In a belt conveyor's drum motor the drum turns on two fixed shafts. This is the one at the gear end, 10,000 a year.

Measure from the plane where the shaft stops the drum bearing's shim.

Outward:
- 0.5 mm shim, then a 6203 bearing (17 mm bore, 12 mm wide) that must slide on
- 17 mm oil seal, its lip turning at about 15.5 mm
- bracket cap with a 15 mm bore, its floor at 43.5 mm, locked by an M8 set screw at 34 mm

Inward:
- aluminium hub, 20 mm bore, from 2 to 26 mm, with a 5 mm cross pin at 11 mm, parallel to the set screw
- bronze bush, 8 mm bore, 20 mm long, from 26.25 mm; it turns at 467 rpm and its end may push outward
- a turning pinion at 57.5 mm

Loads: 1,150 N at the bearing, held by the bracket 33 mm further out; 9.4 N·m in a jam. Oil inside the seal, grease outside, 20,000 hours.

The shaft stands still under a steady bending moment of 1,150 N × 33 mm = 38 N·m. The smallest section that sees all of it is the grinding relief beside the bearing's shoulder, 16.39 mm across: 38,000 / 432 mm³ gives 88 MPa, far below the yield of C45.

It is turned from both ends, then milled and cross-drilled. The seal's lip rubs on the journal for 20,000 hours, so that part is induction-hardened and ground. At 16.99 mm it lets the bearing slide on. A cone then drops to 14.97 mm, which spares the lip when the seal is pushed over.

A 22 mm collar, 2 mm thick, stops the shim on one side and the hub on the other. The hub seat is 19.97 mm, loose enough to turn until the cross-pin holes line up. The 7.97 mm pilot is 21 mm long, so it reaches past the bush's far end, and the end of the hub seat takes the bush's thrust. A flat 1 mm deep receives the set screw.

The part in build123d (millimetres):

```python
"""Gear shaft. z = 0 is the bearing's shoulder, and +z points inward; the bronze bush runs on the pilot and against the seat's end."""

from build123d import *

HOUSING_L = 26
SET_SCREW_Z = 7.5
CAP_BORE_END = 17
JOURNAL_D, SHAFT_END_D, SHAFT_D, SEAT_D, SEAT_PLAY, SEAT_L = 16.99, 14.97, 22, 20, 0.03, 24  # g6 journals: the inner rings stand still, and slide
JOURNAL_L = 21.5
LEAD_IN = 2.5
COLLAR = 2
PILOT_D = 7.97
PILOT_L = 21
SHIM, END_PLAY = 0.5, 0.3  # the shim is picked to leave the drum this play
FLAT_X, FLAT_L, HUB_D, CROSS_PIN_D, CROSS_PIN_IN = 6.5, 10, 30, 5, 9
RELIEF_W, RELIEF_DEPTH = 2, 0.3


def section(*points):
    """Half section to revolve about z, from (radius, z) corners; a third number is the corner's radius."""
    with BuildSketch(Plane.XZ) as half:
        Polygon(*[p[:2] for p in points], align=None)
        for r, z, corner in (p for p in points if len(p) == 3):
            fillet(half.vertices().sort_by_distance((r, z))[0], corner)
    return half.sketch


def journal(length):
    """Outline from the bearing's shoulder outward: relief, bearing seat and seal track, lead-in, and an end that the seal's lip clears."""
    r, end = JOURNAL_D / 2, SHAFT_END_D / 2
    return [(SHAFT_D / 2, -0.5), (SHAFT_D / 2 - 0.5, 0), (r - RELIEF_DEPTH, 0), (r - RELIEF_DEPTH, RELIEF_W), (r, RELIEF_W),
            (r, JOURNAL_L), (end, JOURNAL_L + LEAD_IN), (end, length - 0.4), (end - 0.4, length)]


def hub_seat():
    """Outline from the shoulder along the seat, which turns in its hub until the cross pin finds both holes."""
    r = (SEAT_D - SEAT_PLAY) / 2
    return [(SHAFT_D / 2, 0), (r - RELIEF_DEPTH, 0), (r - RELIEF_DEPTH, RELIEF_W), (r, RELIEF_W), (r, SEAT_L - 1.5), (r - 0.5, SEAT_L)]


GEAR_JOURNAL_L, CABLE_JOURNAL_L = (gap + HOUSING_L + CAP_BORE_END for gap in (SHIM, END_PLAY))
FLAT_IN = CAP_BORE_END - SET_SCREW_Z
PILOT_ROOT = COLLAR + SEAT_L
PILOT_END = PILOT_ROOT + PILOT_L

r, relief = PILOT_D / 2, PILOT_D / 2 - RELIEF_DEPTH
with BuildPart() as shaft:
    revolve(section((0, -GEAR_JOURNAL_L), *[(r, -z) for r, z in journal(GEAR_JOURNAL_L)[::-1]], *[(r, COLLAR + z) for r, z in hub_seat()],
                    (relief, PILOT_ROOT), (relief, PILOT_ROOT + RELIEF_W), (r, PILOT_ROOT + RELIEF_W),
                    (r, PILOT_END - 0.5), (r - 0.5, PILOT_END), (0, PILOT_END)), Axis.Z)
    with Locations((FLAT_X, 0, FLAT_IN - GEAR_JOURNAL_L)):
        Box(SHAFT_D, SHAFT_D, FLAT_L, align=(Align.MIN, Align.CENTER, Align.CENTER), mode=Mode.SUBTRACT)
    with Locations(Pos(0, 0, COLLAR + CROSS_PIN_IN) * Rot(0, 90, 0)):
        Cylinder(CROSS_PIN_D / 2, HUB_D, mode=Mode.SUBTRACT)

result = shaft.part
```
